Two gear motors point at each other inside a crawler's drive bay, and the free ends of their shafts need support beyond the bevel pinions. Take the origin on the wheel axis at the crawler's middle. One shaft lies 3 mm left of centre and ends 9 mm ahead of the origin; the other lies 3 mm right and ends 9 mm behind. Each ends in a 5.97 mm journal 7 mm long, turns at 93 rpm, and pushes sideways with about 1,000 N at peak. The pinions leave 16 mm free ahead and behind, the bevel wheels 10 mm to each side. The bay's roof has a lengthwise groove 18 mm wide with its floor 29 mm above the origin, and in it M4 threads at 4.5 mm left, 5 mm behind and at 4.5 mm right, 5 mm ahead. The yearly need is 200.

Both journals must line up with motors that are located by the same groove, so the block takes its position from that groove too. It is milled from 6061-T6 bar, 17.96 mm wide for a sliding fit, with small chamfers at the top to lead it in. It is 30 mm long, which leaves 1 mm to the pinions' limit at each end. Each end face has a seat for a pressed 6 x 8 x 6 mm composite bush: 1,000 N on 6 x 6 mm is 28 MPa, which suits such a bush at this low speed. The seats are 7 mm deep, so the shaft ends run free. They are bored to 8 H7 (8.000 to 8.015 mm), for which such a bush is made oversize. In a seat of 7.98 mm, with walls of up to 1.005 mm, its own bore could close to 5.97 mm and grip the journal; in 8 H7 it is at least 5.99 mm, which leaves the 5.97 mm journal 0.02 mm of play. Two 4.5 mm holes pass up through the full 38 mm height, clear of both seats, for long M4 screws. The block ends 9 mm below the shafts, which leaves 5 mm of metal under each bush.

The part in build123d (millimetres):

```python
"""Pinion block. Hangs between the bevel pinions and bears the ends of both motor shafts, so that no pinion is overhung."""

import math
from build123d import *

CLEAR = {2: 2.4, 2.5: 2.9, 3: 3.4, 4: 4.5, 5: 5.5, 6: 6.6}  # ISO 273 clearance holes
LEAD = 0.5  # lead-in of the bores and of the block's top edges
SLIP = 0.04
SIDES = (1, -1)  # left, right
MOTOR_OFF = 3
GUIDE_W = 18
GUIDE_DEEP = 2
BLOCK_W, BLOCK_L, BLOCK_LOW, BLOCK_SCREWS, PILOT_BUSH = GUIDE_W - SLIP, 30, -9, [(-4.5, -5), (4.5, 5)], (6, 8, 6)
BAY_ROOF = 27


def at_y(y):
    """Sketch plane across y; its coordinates are (x, z) and its normal is -y."""
    return Plane.XZ.offset(-y)


def at_z(z):
    return Plane.XY.offset(z)


def both(half):
    """A closed outline from its right half."""
    return half + [(-u, v) for u, v in reversed(half)]


def outline(points, radius=0):
    with BuildSketch() as sketch:
        with BuildLine():
            Polyline(*points, close=True)
        make_face()
        if radius:
            fillet(sketch.vertices(), radius)
    return sketch.sketch


def disc(d, spots=((0, 0),)):
    with BuildSketch() as sketch:
        with Locations(*spots):
            Circle(d / 2)
    return sketch.sketch


def pad(plane, sketch, depth, mode=Mode.ADD):
    """Extrudes a sketch along the plane's normal."""
    extrude(plane * sketch, abs(depth), dir=plane.z_dir * math.copysign(1, depth), mode=mode)


def cut(plane, sketch, depth):
    pad(plane, sketch, depth, Mode.SUBTRACT)


def drill(plane, spots, d, depth):
    cut(plane, disc(d, spots), depth)


def countersink(plane, spots, d, hole, way):
    """90 degree cones from d at the plane down to the hole, along way (1 or -1) times the normal."""
    deep = (d - hole) / 2
    add([Solid.make_cone(d / 2, hole / 2, deep, Plane(plane.from_local_coords(p), z_dir=plane.z_dir * way)) for p in spots], mode=Mode.SUBTRACT)


def seat(plane, spots, d, depth):
    """Bores with their lead-in."""
    drill(plane, spots, d, depth)
    countersink(plane, spots, d + 2 * LEAD, d, math.copysign(1, depth))


def guided(low, top):
    """Section of what lies in the roof's groove, with its lead-ins."""
    half = BLOCK_W / 2
    return outline(both([(half, low), (half, top - LEAD), (half - LEAD, top)]))


with BuildPart() as part:
    pad(at_y(BLOCK_L / 2), guided(BLOCK_LOW, BAY_ROOF + GUIDE_DEEP), BLOCK_L)
    for s in SIDES:
        seat(at_y(-s * BLOCK_L / 2), [(s * MOTOR_OFF, 0)], PILOT_BUSH[1], -s * (PILOT_BUSH[2] + 1))  # 8 H7: the bush itself is oversize
    drill(at_z(BLOCK_LOW), BLOCK_SCREWS, CLEAR[4], BAY_ROOF + GUIDE_DEEP - BLOCK_LOW)

result = part.part
```
